A magazine riding on two belts must not slide off the tray's end. A vertical pin rises 10 mm and carries this part, which does the stopping. Datum: the pin's axis and the belts' top (z = 0), pin down.
- Pin: 10 mm in diameter, top at z = -14, M4 thread in its end.
- A 16 mm shaft lies across the way: axis 27.5 mm out, z = -22.85.
- The tray's wall, 53 to 55 mm out, has a notch 22 mm wide with its floor at z = -14.5. The wall's rim is at z = -8.
- The tray's cover, from z = -5.5 to -3, has a slot 22 mm wide for this part, from 11 mm behind the pin's axis out to the tray's end.
- Stop face: 60 mm out. Nothing may reach beyond 65 mm.
- Pin down: everything at least 2 mm below the belts. Pin up: at least 5 mm of stop above them, and nothing else.
- Push: 500 N.
- 300 a year.

Height is scarce. The arm has to pass over the shaft, whose top is at -14.85, yet stay below the belts when raised by 10. An arm 3 mm thick from -14 to -11 clears the shaft by 0.85 mm when down and the belts by 1 mm when up.

At its end a tab 4 mm thick rises to -3, so it is hidden when down and stands 7 mm above the belts when up. I mill the piece from S235 flat bar. A folded strip would have a radius inside the corner, and that would lift the magazine's edge.

500 N on the tab bends the arm with about 3 N m. At 20 mm wide that makes about 110 MPa. The same width leaves 1 mm each side in the wall's notch and in the cover's slot, which keep the finger from turning on its pin: the notch when it is down, the slot when it is up. Up, the arm's underside is at -4, 4 mm above the wall's rim, and the arm sits only 1 mm deep in the slot. One sunk M4 screw holds it, flush with the arm.

The part in build123d (millimetres):

```python
"""Stop finger. Screwed on the pin, it reaches over the cross shaft to the tray's end, where its tab stops the magazine.

z = 0 is the arm's underside, 14 below the belts' top with the pin down; Y points out."""

from build123d import *

LOW = 300
COVER_Z = 297
STOP_Y = 210
STOP_STROKE = 10
STOP_GAP, FINGER_W, FINGER_T, FINGER_TAB, FINGER_PLAY = 540, 20, 3, 4, 1  # the stops' tabs shut in a magazine of 535, and stay inside the vehicle's width
FINGER_Z = LOW - FINGER_PLAY - STOP_STROKE - FINGER_T  # drawn in, a finger clears the cross shaft; raised, only its tab stands over the belts
CLEAR = {3: 3.4, 4: 4.5, 5: 5.5, 6: 6.6, 8: 9, 10: 11}  # ISO 273 medium
X, Y, Z = Vector(1, 0, 0), Vector(0, 1, 0), Vector(0, 0, 1)
UP, DOWN = (Align.CENTER, Align.CENTER, Align.MIN), (Align.CENTER, Align.CENTER, Align.MAX)


def aim(at, z=Z, x=None):
    """A place at a point, with its Z axis along z."""
    z = Vector(z)
    return Location(Plane(at, x or (Y if abs(z.X) > 0.9 else X), z))


def block(xs, ys, zs, mode=Mode.ADD):
    """A box between two values on each axis."""
    with Locations(tuple((a + b) / 2 for a, b in (xs, ys, zs))):
        Box(*(abs(b - a) for a, b in (xs, ys, zs)), mode=mode)


def holes(d, points, out, depth):
    """Plain holes, or threads that go through, from a face that looks along out."""
    with Locations(*[aim(p, out) for p in points]):
        Cylinder(d / 2, depth, align=DOWN, mode=Mode.SUBTRACT)


def sunk(d, points, out, depth):
    """Holes for ISO 10642 countersunk screws."""
    holes(CLEAR[d], points, out, depth)
    with Locations(*[aim(p, -out) for p in points]):
        Cone(1.12 * d, 0, 1.12 * d, align=UP, mode=Mode.SUBTRACT)


FINGER_REACH, FINGER_H = STOP_GAP / 2 - STOP_Y, COVER_Z - FINGER_Z


def finger_outline():
    """The pin's axis is the origin."""
    with BuildSketch() as outline:
        with Locations((0, -FINGER_W / 2)):
            RectangleRounded(FINGER_W, FINGER_W / 2 + FINGER_REACH + FINGER_TAB, 1, align=(Align.CENTER, Align.MIN))
    return outline.sketch


with BuildPart() as finger:
    extrude(finger_outline(), amount=FINGER_H)
    block((-FINGER_W, FINGER_W), (-FINGER_W, FINGER_REACH), (FINGER_T, FINGER_H), Mode.SUBTRACT)
    sunk(4, [(0, 0, FINGER_T)], Z, FINGER_T)

result = finger.part
```
